- Slides over the hinge of a folding scooter handlebar: locks it straight, and also holds it folded at 90°.
- Datum: the hinge pin, measured outward along the folding bar.
- Both bars are 22 mm. When straight, the fixed bar is fully round up to −13.3 mm, and the folding bar from +14.2 mm.
- Locked, the sleeve's end stops at −17.5 mm, inside a 26.4 mm ring that is 4 mm deep.
- Folded, its end rests on a flat 8.5 mm from the pin. It must draw back by hand from there to unfold.
- A spring, 26.4 mm outside and 1.4 mm wire, pushes it from a fixed face at +63.3 mm.
- Load when locked: 60 N m in the folding direction.
- Outdoors, gripped by hand.
- 40 a year, two per scooter.

With the pin free to turn, the sleeve itself must carry the 60 N m. I bore it 22.08 mm, close on the 22 mm bars, and make it 51.5 mm long. Locked, it overlaps the fully round fixed bar by about 4 mm and the folding bar by nearly 7 mm. Over the pin its 32 mm outside diameter gives 2,490 mm³ of section modulus, so the stress is about 24 MPa. The groove lies 2 to 3 mm from the pin then, and leaves 31 mm: 2,170 mm³, and about 28 MPa. The thinnest part of the bridge is the 26 mm end, between −13.3 and −11 mm: 828 mm³, and at most about 72 MPa, if the whole 60 N m reached it. 7075-T6 yields at about 500 MPa.

The first 6.5 mm is reduced to 26 mm to enter the ring. A cone leads up to the full diameter. At the other end, a 27.4 mm pocket, 13 mm deep, gives the spring a seat. With the sleeve drawn fully back, the whole spring has just those 13 mm, and must close to less. Locked, about 29 mm of it is bare behind the sleeve. In the folded position 3.3 mm remains behind the sleeve for drawing it off the flat.

Every surface is round about one axis, so it is turned. 7075 keeps it light and resists denting at the short overlap. Bare, it pits outdoors and under sweaty hands, so it must be anodised; the bore is 22.08 mm after that. A shallow groove runs round the outside.

The model, in FreeCAD:

```python
"""Lock sleeve, drawn where it rests with the bar folded; z runs outward along the folding bar from the hinge pin.
Shot forward by 26 mm, it bridges the hinge from the fully round fixed bar to the fully round folding bar."""

import FreeCAD as App
import Part
from FreeCAD import Vector

KNUCKLE_FLAT = 8.5
LOCK_GROOVE = (24, 1.1, 0.5)
LOCK_AT, LOCK_D, LOCK_NOSE, LOCK_BORE, LOCK_POCKET, LOCK_SEAT = (KNUCKLE_FLAT, 60), 32, (26, 6.5), 22.08, 27.4, 47


def turned(profile):
    """A half section (r, z), turned about z."""
    points = [Vector(x, 0, z) for x, z in profile]
    face = Part.Face(Part.makePolygon(points + points[:1]))
    return face.revolve(Vector(0, 0, 0), Vector(0, 0, 1), 360)


(nose, end), r, bore, (nose_d, long), (z, w, deep) = LOCK_AT, LOCK_D / 2, LOCK_BORE / 2, LOCK_NOSE, LOCK_GROOVE
groove = [(r, z - w), (r - deep, z - w), (r - deep, z), (r, z)]

result = turned([(bore + 0.3, nose), (nose_d / 2, nose), (nose_d / 2, nose + long), (r, nose + long + 4), *groove, (r, end - 1), (r - 1, end), (LOCK_POCKET / 2, end), (LOCK_POCKET / 2, LOCK_SEAT), (bore, LOCK_SEAT),
                 (bore, nose + 0.3)])
Part.show(result)
```
